Three fingers of an exhibition robot's hand close toward the tool's axis, 120 degrees apart, and this piece holds their drives on the arm. Measured from the tool flange, which has a 15.95 mm pilot 3 mm high and four M4 threads on a 34 mm circle, the finger hinges lie 48 mm from the axis and 30 mm down. Each finger moves in a plane through the axis. Its drive, 30 mm across and 24 mm long, stands beside that plane with its back 37 mm away, and has two M3 threads on an 18 mm circle. A 3 mm cable comes through the flange's centre to the drives. The hand lifts 0.3 kg, and each drive peaks at 2 N m. Just one is built a year, for indoor use.

Three brackets facing three ways would take many settings to mill. Printed in PA12 they grow out of one disc, 88 mm across and 6 mm thick.

Behind each drive stands a wall 30 mm wide and 8 mm thick, which reaches from the flange's level to the drive's lower edge. It lies wholly outside the disc, 5.6 mm from the rim at its nearest corner. A 10 mm thick arm runs from its top over the drive and ties it to the disc, and is all that holds the wall. This arm ends 5 mm above the drive.

Every screw clamps a steel sleeve, since nylon would creep: 6 mm long for the flange's M4, 3 mm for the drives' M3. The M3 heads sit 5 mm deep in the wall, and each takes 2 / 0.018 = 111 N at the drive's peak. A 16.3 mm recess fits the pilot, and a 10 mm hole in its middle passes the cable.

CAD program (CadQuery, mm):

```python
"""Palm."""

import math
import cadquery as cq

SERVO_GRIP = 3
LIMITER, LIMITER_HEAD = {3: 5, 4: 6, 5: 8, 6: 9}, {3: (8, 0.5), 4: (9, 1), 5: (14, 1.5), 6: (14, 1.5)}  # headed steel sleeves by screw size
SIDE_PLATE = 6
HAND_D = 88
FINGER_THICK = 20
PALM_PIVOT, PALM_BRACKET = (48, 30), 8
SERVO_PILOT = 16
TOOL_SCREWS = 34
MINI_D = 30
MINI_LENGTH = 24
MINI_FLANGE = 3
MINI_SCREWS = 18


def ring(diameter, count=4, start=45):
    """Places on a bolt circle."""
    return [polar(diameter / 2, start + 360 * k / count) for k in range(count)]


def polar(radius, angle):
    return radius * math.cos(math.radians(angle)), radius * math.sin(math.radians(angle))


def limited(plane, points, size, length, above):
    """The seats of steel sleeves that take the screws' force off the nylon. The plane is their heads' face, and above is what the screws come through."""
    head, thick = LIMITER_HEAD[size]
    sleeves = cq.Workplane(plane).pushPoints(points).circle((LIMITER[size] + 0.2) / 2).extrude(-length)
    heads = (
        cq.Workplane(plane)
        .workplane(offset=above)
        .pushPoints(points)
        .circle((head + 0.4) / 2)
        .extrude(-(above + thick))
    )
    return sleeves.union(heads)


PALM_SEAT = (PALM_PIVOT[0], FINGER_THICK / 2 + MINI_FLANGE + MINI_LENGTH, -PALM_PIVOT[1])
PALM_ANGLES = (60, 180, 300)

# A finger's bracket: the servo's wall and the rib behind its top
bracket = (
    cq.Workplane("XZ", origin=PALM_SEAT)
    .center(0, (PALM_PIVOT[1] - MINI_D / 2) / 2)
    .rect(MINI_D, PALM_PIVOT[1] + MINI_D / 2)
    .extrude(-PALM_BRACKET)
)
rib = (
    cq.Workplane("XZ", origin=PALM_SEAT)
    .workplane(offset=-PALM_BRACKET)
    .center(MINI_D / 2 - 50 / 2, PALM_PIVOT[1] - (PALM_BRACKET + 2) / 2)
    .rect(50, PALM_BRACKET + 2)
    .extrude(MINI_LENGTH + PALM_BRACKET)
)
bracket = bracket.union(rib)

# The screws of a finger's servo
mini_holes = limited(
    cq.Plane((PALM_SEAT[0], PALM_SEAT[1] + SERVO_GRIP, PALM_SEAT[2]), (1, 0, 0), (0, 1, 0)),
    ring(MINI_SCREWS, 2, 90),
    3,
    SERVO_GRIP,
    PALM_BRACKET - SERVO_GRIP,
)

palm = cq.Workplane("XY").circle(HAND_D / 2).extrude(-SIDE_PLATE)
for angle in PALM_ANGLES:
    palm = palm.union(bracket.rotate((0, 0, 0), (0, 0, 1), angle))
for angle in PALM_ANGLES:
    palm = palm.cut(mini_holes.rotate((0, 0, 0), (0, 0, 1), angle))

# The pilot's seat, the four M4 screws' sleeves and the lead's hole
palm = (
    palm.cut(cq.Workplane("XY").circle((SERVO_PILOT + 0.3) / 2).extrude(-3.5))
    .cut(limited(cq.Plane((0, 0, -SIDE_PLATE), (1, 0, 0), (0, 0, -1)), ring(TOOL_SCREWS), 4, SIDE_PLATE, PALM_BRACKET))
    .cut(cq.Workplane("XY").circle(10 / 2).extrude(-20))
)

result = palm
```
